When a shop tightens the locknut on a bicycle pedal's bearing, the adjusting ring under it must not be dragged round, or the setting is lost; this part goes between the two and has to stay still on the axle. The axle's end is threaded M6, with a lengthwise slot 1.8 mm wide whose floor lies 1.2 mm from the axis, and 5.1 mm of it stands out beyond the ring, of which the nut needs 3 mm. The nut is tightened to 7 N m while a tube spanner, 12 mm across flats inside, is passed over nut and washer to hold the ring; it all sits in grease behind a cap, and 100,000 are used a year.

A flat washer with a tab in the axle's slot does the job: it can slide along the axle but not turn, so the nut's friction stops at it.

I stamp it from 1 mm spring steel strip, hole and outline in one stroke, then tumble and blacken it. Hard strip needs no heat treatment afterwards.

The tab is 1.6 mm wide, 0.1 mm clear on each side of the slot. That is also 1.6 times the thickness, enough for the punch to stand up. It reaches in to 1.35 mm from the axis, well below the thread's root and 0.15 mm clear of the slot's floor. Its corners are rounded to 0.4 mm.

The hole is 6.1 mm, to slip over the thread. The outside is 11 mm, so the 12 mm spanner passes over it, and the rim is 2.45 mm wide. With the nut on, 1.1 mm of axle still shows.

The part in FreeCAD (millimetres):

```python
"""Keyed washer."""

import FreeCAD as App
import Part
from FreeCAD import Vector

WASHER_D, WASHER_HOLE, WASHER_THICK, TAB_WIDTH, TAB_R, TAB_CORNER_R = 11, 6.1, 1, 1.6, 1.35, 0.4

tab = Part.makeBox(2.5, TAB_WIDTH, WASHER_THICK, Vector(TAB_R, -TAB_WIDTH / 2, 0))
upright_edges = [e for e in tab.Edges if e.BoundBox.ZLength > WASHER_THICK / 2]
tab = tab.makeFillet(TAB_CORNER_R, upright_edges)

washer = Part.makeCylinder(WASHER_D / 2, WASHER_THICK)
washer = washer.cut(Part.makeCylinder(WASHER_HOLE / 2, WASHER_THICK))
washer = washer.fuse(tab).removeSplitter()

result = washer
Part.show(result)
```
